A robot's weighing suction tool has a round plastic tube as its body. This part closes the tube's open end and holds the guide for the stem that carries the cup. 3,000 a year, but the tool is altered for each buyer, so there is no money for moulds.

Datum is the tube's end face and axis. The tube is 82 mm outside with a 4 mm wall. Three screw holes pass through the wall 5 mm from the end, at 25°, 145° and 265°, for 2.9 × 13 mm tapping screws.

The guide is an aluminium bush, 10 mm across and 15 mm long, with a 12 mm flange at its outer end. It is glued in and must stay in line with the tube. If the cup hits something, a collar on the stem pushes the flange toward the tube; allow for 200 N. Indoor use.

Without mould money and with changes to come, the plate is printed in PETG. It prints on its outer face. Rim, spigot and boss all rise from there without overhangs, so it needs no support.

The plate is 5 mm thick and 96 mm across. It rests on the tube's end, so a push from the stem goes into the tube and not into the screws. A spigot 73.4 mm across and 10 mm high centres it in the 74 mm bore. The spigot is 11 mm thick, which gives the tapping screws 2.3 mm pilot holes nearly 10 mm deep.

A central boss rises as high as the spigot, so the 10.3 mm bore supports the bush over its full 15 mm and leaves room for glue. The bush's flange spreads 200 N over about 30 mm², or 7 MPa.

The part in build123d (millimetres):

```python
"""End plate. Its outer face is z = 0; spigot and boss stand into the tube."""

import math
from build123d import *

TUBE = 82
TUBE_WALL = 4
TUBE_LENGTH = 142
END_PLATE, END_PLATE_THICK, END_SPIGOT = 96, 5, 10
BUSH_SPIGOT = 10


def polar(radius, degrees):
    return radius * math.cos(math.radians(degrees)), radius * math.sin(math.radians(degrees))


def facing(way, *origin):
    """A plane whose normal is the named way. Its own x is X, or Y where the normal lies along X."""
    sign = 1 if way[0] == "+" else -1
    return Plane(origin, (0, 1, 0) if way[1] == "X" else (1, 0, 0), tuple(sign * (way[1] == axis) for axis in "XYZ"))


def rod(diameter, z0, z1, at=(0, 0), plane=Plane.XY):
    return plane * Solid.make_cylinder(diameter / 2, abs(z1 - z0), Plane((*at, min(z0, z1))))


def turned(*points):
    """A body of revolution about z, from its section as (diameter, z)."""
    return Solid.revolve(Face(Wire.make_polygon([(d / 2, 0, z) for d, z in points])), 360, Axis.Z)


def remove(*shapes):
    for shape in shapes:
        add(shape, mode=Mode.SUBTRACT)


def end_face(z, up=True):
    return facing("+Z" if up else "-Z", 0, 0, z)


SPIGOT_SCREWS = [Plane((*polar(TUBE / 2, a), TUBE_LENGTH - END_SPIGOT / 2), (0, 0, 1), (*polar(1, a), 0)) for a in (25, 145, 265)]

spigot, bore, top = TUBE - 2 * TUBE_WALL - 0.6, BUSH_SPIGOT + 0.3, END_PLATE_THICK + END_SPIGOT
with BuildPart() as plate:
    add(turned((bore, 0), (END_PLATE - 1, 0), (END_PLATE, 0.5), (END_PLATE, END_PLATE_THICK), (spigot, END_PLATE_THICK),
               (spigot, top - 1), (spigot - 2, top),
               (spigot - 22, top), (spigot - 22, END_PLATE_THICK), (22, END_PLATE_THICK), (19, top), (bore, top)))
    place = end_face(TUBE_LENGTH + END_PLATE_THICK, False)
    remove([place.to_local_coords(rod(2.3, -14, 0, plane=plane)) for plane in SPIGOT_SCREWS])

result = plate.part
```
